At each end of an outdoor 15 kV fuse cutout, one or two parallel line conductors of 35 to 120 mm², about 7.5 to 14 mm thick, are clamped by an M10 bolt, and this part is the fixed half of that clamp, which passes 100 A into a copper strip behind it. The strip is 30 mm wide and 1.5 mm thick, centred on the bolt, and lies on a steel bracket 30 mm wide and 5 mm thick; the loose half has grooves of 7 mm radius, 3 mm deep and 12.5 mm either side of the bolt's axis, and two tongues, 12 mm wide and 20 to 25 mm from that axis, which reach 7 mm past its face and must be kept from turning. Tightening to 27 N·m gives about 13.5 kN, the joint stands in rain and frost, and 60,000 are needed a year.

This half has to carry current, seat the conductors and stop the whole clamp from turning while the nut is tightened.

- **Process:** hot forging forms grooves, notches and lips together, which suits 60,000 a year. The dies part on the grooved face and the sides have 4° of draft. Only the 10.5 mm bolt hole is drilled.
- **Material:** forging brass conducts and does not rust; tin keeps the contact faces good in the wet.
- **Grooves:** the 7 mm radius fits the 14 mm conductor. At 12.5 mm from the axis, that conductor clears the bolt by 12.5 - 7 - 5 = 0.5 mm. Two grooves 3 mm deep leave a 7.5 mm conductor 1.5 mm proud, so it is still gripped.
- **Thickness:** 11 mm leaves 8 mm under each groove. The grooves' centres lie over the 30 mm bracket, so under two conductors this metal is mainly squeezed, not bent. Under one, the loose half tips until its far rim bears on this half's edge, 22.5 mm from the axis, with 13.5 × 12.5 / 35 = 4.8 kN. That is 7.5 mm outside the bracket and puts 36 N·m on a section 26 mm wide and 8.5 mm thick: about 115 MPa, where forged brass yields at about 150 MPa. A 9 mm jaw would have only 6.5 mm there, and at about 197 MPa its edge would take a lasting bend. With two 14 mm conductors the bolt spans 11 + 1.5 + 5 mm of jaw, copper and bracket, an 8 mm gap, and 26.6 mm of loose half, washers and nut, 52.1 mm in all. The bolt's designer is therefore asked for a 55 mm bolt in place of the 50 mm one.
- **Lips:** they stand 31 mm apart and 3 mm high, so they pass the copper and catch 1.5 mm of the bracket's edges. At 2.6 mm thick they end 15.5 + 2.6 = 18.1 mm from the axis. The draft brings the notches' walls in to 19 - 11 × tan 4° = 18.2 mm at the back, so lips of 2.8 mm would overhang them and catch in the die.
- **Notches:** 13 mm wide, they guide the tongues with 0.5 mm each side. Two 14 mm conductors hold the halves 14 - 2 × 3 = 8 mm apart, so the 7 mm tongues end 1 mm short of the notches; there the conductors, lying in the grooves of both halves, keep the loose half from turning.

The part in build123d (millimetres):

```python
"""Base jaw."""

from build123d import *

BAR_W = 30
JAW_L, JAW_W, JAW_CORNER, JAW_DRAFT, JAW_HOLE = 27, 45, 5, 4, 10.5
BASE_JAW_T = 11  # on one conductor the loose half's far rim bears on the edge, outside the bracket
GROOVE_Y, GROOVE_R, GROOVE_DEPTH = 12.5, 7, 3
TONGUE_Y = 22.5
TONGUE_L = 12
TONGUE_T = 5
JAW_PLAY, FORGE_R = 1, 1.5
LIP_L, LIP_T, LIP_H, LIP_CORNER = 18, 2.6, 3, 1  # they straddle the bracket and stay clear of the notches


def grooves(side):
    """The two conductor grooves of a jaw that lies on that side of z = 0."""
    with BuildPart(mode=Mode.PRIVATE) as part, Locations([(0, y, side * (GROOVE_DEPTH - GROOVE_R)) for y in (-GROOVE_Y, GROOVE_Y)]):
        Cylinder(GROOVE_R, 2 * JAW_L, rotation=(0, 90, 0))
    return part.part


drilled = True

with BuildPart() as jaw:
    with BuildSketch() as face:
        RectangleRounded(JAW_L, JAW_W, JAW_CORNER)
        with GridLocations(0, 2 * TONGUE_Y, 1, 2):
            Rectangle(TONGUE_L + JAW_PLAY, TONGUE_T + 2 * JAW_PLAY, mode=Mode.SUBTRACT)
        fillet(face.vertices().filter_by_position(Axis.X, -TONGUE_L / 2 - JAW_PLAY, TONGUE_L / 2 + JAW_PLAY), FORGE_R)
    extrude(amount=-BASE_JAW_T, taper=JAW_DRAFT)
    with BuildSketch(Plane.XY.offset(-BASE_JAW_T)), GridLocations(0, BAR_W + JAW_PLAY + LIP_T, 1, 2):
        RectangleRounded(LIP_L, LIP_T, LIP_CORNER)
    extrude(amount=-LIP_H, taper=JAW_DRAFT)
    add(grooves(-1), mode=Mode.SUBTRACT)
    if drilled:
        Hole(JAW_HOLE / 2)

result = jaw.part
```
